Each arm of a toy quadcopter has a light in its side, and this part covers it and lets the light out. The opening is an oval of 11.2 x 6.4 mm in a wall 1.0 mm thick. The wall is split along the oval's long axis: the lower half of the arm is there first, this part is laid in from above, and a cover then closes the upper half. From the split, the wall leans inward at 5°, both upward and downward.

A lamp board, 11 x 7 mm, stands 2.2 mm behind the outer face, measured at the split, with a low LED in the middle of its front. Its ends sit in slots of the arm's lower half, whose cheeks start 2.1 mm behind the face and 5.7 mm either side of the oval's middle. The part must not fall out or push in, and glue isn't wanted on the line. It sees dry outdoor use and the odd knock. At four per aircraft, that makes 400,000 a year.

The split wall does the fastening. The window is an 11 x 6.2 mm oval, 0.1 mm clear all round, with an ear at each end that lies behind the wall. The ears span 12.6 mm, so each catches 0.7 mm beyond the end of the opening, and they are 2.6 mm high. Once the cover is on, the window can't move out.

The lamp board and the cheeks of its slots stop it from moving in. The ears run from 1.15 to 2.05 mm behind the face. In front, that leaves 0.15 mm to the wall at the split, and 0.04 mm at the ears' upper and lower edges, where the wall has come in by 1.3 x tan 5° = 0.11 mm. Behind, it leaves 0.15 mm to the board and 0.05 mm to the cheeks, which the ears' tips meet first. There is no ear across the middle 7.6 mm, where the oval's back stands 0.95 mm off the board and leaves room for the LED.

I mould it in smoked polycarbonate, which passes light and takes knocks. The mould parts at the front of the ears, so it opens straight and the gate mark on an ear stays hidden.

The part in CadQuery (millimetres):

```python
"""Light window."""

import cadquery as cq

PLAY = 0.1  # a side, between mouldings
LENS_L = 11
LENS_H = 6.2
EAR_L, EAR_H, EAR_T = 12.6, 2.6, 1.0  # the light window's ears
LAMP_DEEP = 2.2
EAR_Y = LAMP_DEEP - PLAY - EAR_T

window = cq.Workplane("XZ").ellipse(LENS_L / 2, LENS_H / 2).extrude(-EAR_Y - 0.15)

gap = LENS_L - 3.4
ear_x = (EAR_L + gap) / 4
ears = (  # ears behind the arm's wall
    cq.Workplane("XZ", origin=(0, EAR_Y + 0.05, 0))
    .pushPoints([(-ear_x, 0), (ear_x, 0)])
    .rect((EAR_L - gap) / 2, EAR_H)
    .extrude(0.1 - EAR_T)
)

result = window.union(ears)
```
